One push of the thumb must draw a cable plug down onto its socket and keep it there against 80 N. Sizes are in mm from the pivot axis and the socket's middle. Pivot pins, 4 across, stand out of the socket's ends at ±33, with a spring washer in a gap of 0.7. The plug has a 4 mm peg at each end, reaching out to ±36.5, which must come down from 17 to about 12 above the axis. An 8 mm roller presses on each peg; with its pin, riveted by a 3 mm tail, it needs 3.5 of width. The plug's body, no longer than the socket's rim at ±32.75, must pass freely. Lugs on the socket allow 41° of swing: one 6.2 below the axis, 5.8 to 10.8 outboard, the other sloped and inboard. Hosed down daily; 6,000 a year.

Both pegs must move together, so two arms are joined by one web. Stainless 304, 1.52 mm thick, is blanked, formed in one press tool and then trimmed and pierced, so the holes and the cam edges keep their place after bending. It is tumbled at the end, as the pegs slide on a trimmed edge.

The arms run at ±33.7, just outside the washers. There they pass the plug's body with 0.95 to spare, and each peg reaches across the arm's whole thickness, so the arms stay flat up to their hooks.

Each arm bears on the peg itself, with a cam edge under its hook. The brief's rollers, 18 mm from the pivot, can't bring a peg down the whole 5 mm: at 17 a roller, its centre 4 + 2 = 6 from the peg's, meets it level (√(18² − 6²) = 17) and only shoves it sideways. At 14 the thumb, which presses square on the tab and so on an arm of 26 at most, still needs some 66 N against the plug's 80 N even without friction, so rollers draw only about the last 2 mm. Rollers and roller pins therefore fall away, and their designer is asked to withdraw them.

When open, the hook's tip stands 0.4 clear of the peg's way down. After 5° of swing the cam edge meets the peg, and over the next 31° it brings it from 17 to 12. In the last 5° the peg rises 0.2 behind the edge's nose, where the plug's push holds the lever shut. The thumb needs some 68 N at most: with the peg at 12.7 the edge slopes 40.2° and touches it 14.2 above the axis and 1.3 outboard, and a friction of 0.2 on the peg adds 11.3°. The edge thus shoves the plug sideways against its socket with tan 51.5° = 1.26 times its pull, and the same friction there raises that pull from 80 to 80 / (1 − 0.2 × 1.26) = 107 N, so 107 × (14.2 × tan 51.5° − 1.3) / 26 = 68. With that friction in the socket, rollers would need 95 at 14. A throat below each hook clears the peg.

The heel lies level on one lug when open, and a lobe meets the sloped one when shut. The thumb tab reaches 32 mm from the pivot. A 0.9 mm bead stiffens the web between the arms.

The part in CadQuery (millimetres):

```python
"""Lever: origin on the pivot axis, between the arms; y runs up the web, and z from the web along the arms.

Against the socket, y leans 37 degrees outboard as the lever stands open, and 4 inboard as it stands shut.
"""

import cadquery as cq
from math import cos, radians, sin

FRAME_L = 66
PIVOT_D = 4
LEVER_T, LEVER_GAP, LEVER_BEND, LEVER_LEAN = 1.52, 0.7, 4, 37
WEB_Z, WEB_LOW, WEB_HIGH = -19, 5.5, 14
TAB_TOP, TAB_ROOT, TAB_TIP, TAB_R = 26, 20, 16, 5
CAM_Y, CAM_NOSE, CAM_HOLLOW, CAM_TIP = 16.4, (14, 0.3, 0.5), (4.1, 14), (9.65, 0.6)  # the cam edge runs from the hook's tip through a hollow to a nose, past which the lever holds itself shut
HOOK_TOP, HOOK_R = 22, 4
BACK, BACK_R, LOBE_R, LOBE_TOP, LOBE_CORNER, THROAT_R = 21, 7, 5.5, 6.5, 4, 1.2  # the throat takes the plug's pins of 4, which the cam edge draws down from 17 to 12
JIG_HOLE_AT, JIG_HOLE_D = (7.4, -4.4), 2.4
BEAD_L, BEAD_Y, BEAD_R, BEAD_H = 52, 8.7, 2, 0.9


def both_sides(half):
    """A whole outline from the corners on its right."""
    return [*half, *((-u, *rest) for u, *rest in reversed(half))]


def outline(corners):
    """A sketch through corners (u, v) or (u, v, radius)."""
    points = [c[:2] for c in corners]
    sketch = cq.Sketch().polygon([*points, points[0]])
    for u, v, *radius in corners:
        if radius and radius[0]:
            corner = cq.selectors.NearestToPointSelector((u, v, 0))
            sketch = sketch.reset().vertices(corner).fillet(radius[0])
    return sketch.reset()


ARM_X = FRAME_L / 2 + LEVER_GAP
HEEL = -WEB_LOW * cos(radians(LEVER_LEAN)) - (WEB_Z + LEVER_T) * sin(radians(LEVER_LEAN))  # the arms' lower edge, level as the lever stands open
LEVER_REACH = 12  # the formed sheet runs so far past the pivot before it is trimmed


def on_arm(inward, up):
    """A place on the arm, given level and plumb as the lever stands open."""
    lean = radians(LEVER_LEAN)
    return up * cos(lean) - inward * sin(lean), inward * cos(lean) + up * sin(lean)


def arm_outline():
    """From the web along the heel, round eye and lobe into the throat, along the cam edge, round the hook and down the back."""
    lean = radians(LEVER_LEAN)
    back_z = lambda y: (y * sin(lean) - BACK) / cos(lean)
    return outline([(WEB_LOW, WEB_Z - 2), (WEB_LOW, WEB_Z + LEVER_T), (*on_arm(LOBE_R, -HEEL), LOBE_R), (*on_arm(LOBE_R, LOBE_TOP), LOBE_CORNER),
                    (CAM_Y, (LOBE_TOP - CAM_Y * cos(lean)) / sin(lean), THROAT_R), CAM_NOSE, (CAM_Y, *CAM_HOLLOW), (CAM_Y, *CAM_TIP),
                    (HOOK_TOP, CAM_TIP[0], HOOK_R), (HOOK_TOP, back_z(HOOK_TOP), BACK_R), (WEB_HIGH, back_z(WEB_HIGH), 2.5), (WEB_HIGH, WEB_Z - 2)])


def web_outline():
    """The web with its thumb tab, between the bends of the arms."""
    flat = ARM_X - LEVER_BEND
    return outline(both_sides([(flat, WEB_LOW, 0), (flat, WEB_HIGH, 0), (TAB_ROOT / 2, WEB_HIGH, 4), (TAB_TIP / 2, TAB_TOP, TAB_R)]))


def lever_form(depth):
    """All that lies inside the pressing, up to so deep in its sheet: a trough with a bead along its floor."""
    side, floor = ARM_X + depth, WEB_Z + LEVER_T - depth
    trough = (
        cq.Workplane("XY", origin=(0, -LEVER_REACH, floor))
        .box(side, TAB_TOP + 2 * LEVER_REACH, LEVER_REACH - floor, centered=False)
        .edges("|Y and >X and <Z")
        .fillet(LEVER_BEND + depth)
    )
    # Bead along the web
    r = BEAD_R + depth
    bead = (
        cq.Workplane("XY", origin=(0, BEAD_Y, WEB_Z + LEVER_T + BEAD_R - BEAD_H))
        .lineTo(0, r)
        .lineTo(BEAD_L / 2, r)
        .threePointArc((BEAD_L / 2 + r * sin(radians(45)), r * cos(radians(45))), (BEAD_L / 2 + r, 0))
        .close()
        .revolve(360, (0, 0, 0), (1, 0, 0))
    )
    bead_foot = cq.selectors.BoxSelector(
        (1, BEAD_Y - r, floor - 0.01), (BEAD_L / 2 + BEAD_R, BEAD_Y + r, floor + 0.01)
    )
    return (
        trough.union(bead)
        .edges(bead_foot)
        .fillet(0.5 + LEVER_T - depth)
        .mirror("YZ", union=True)
    )


arms = cq.Workplane("YZ", origin=(-FRAME_L, 0, 0)).placeSketch(arm_outline()).extrude(2 * FRAME_L)
arm_holes = (
    cq.Workplane("YZ", origin=(-FRAME_L, 0, 0))
    .circle((PIVOT_D + 0.2) / 2)
    .moveTo(*JIG_HOLE_AT)
    .circle(JIG_HOLE_D / 2)
    .extrude(2 * FRAME_L)
)
web = cq.Workplane("XY", origin=(0, 0, WEB_Z - 2)).placeSketch(web_outline()).extrude(LEVER_T + 3)
trim = arms.cut(arm_holes).union(web)

lever = lever_form(LEVER_T).cut(lever_form(0)).intersect(trim, clean=True)

result = lever
```
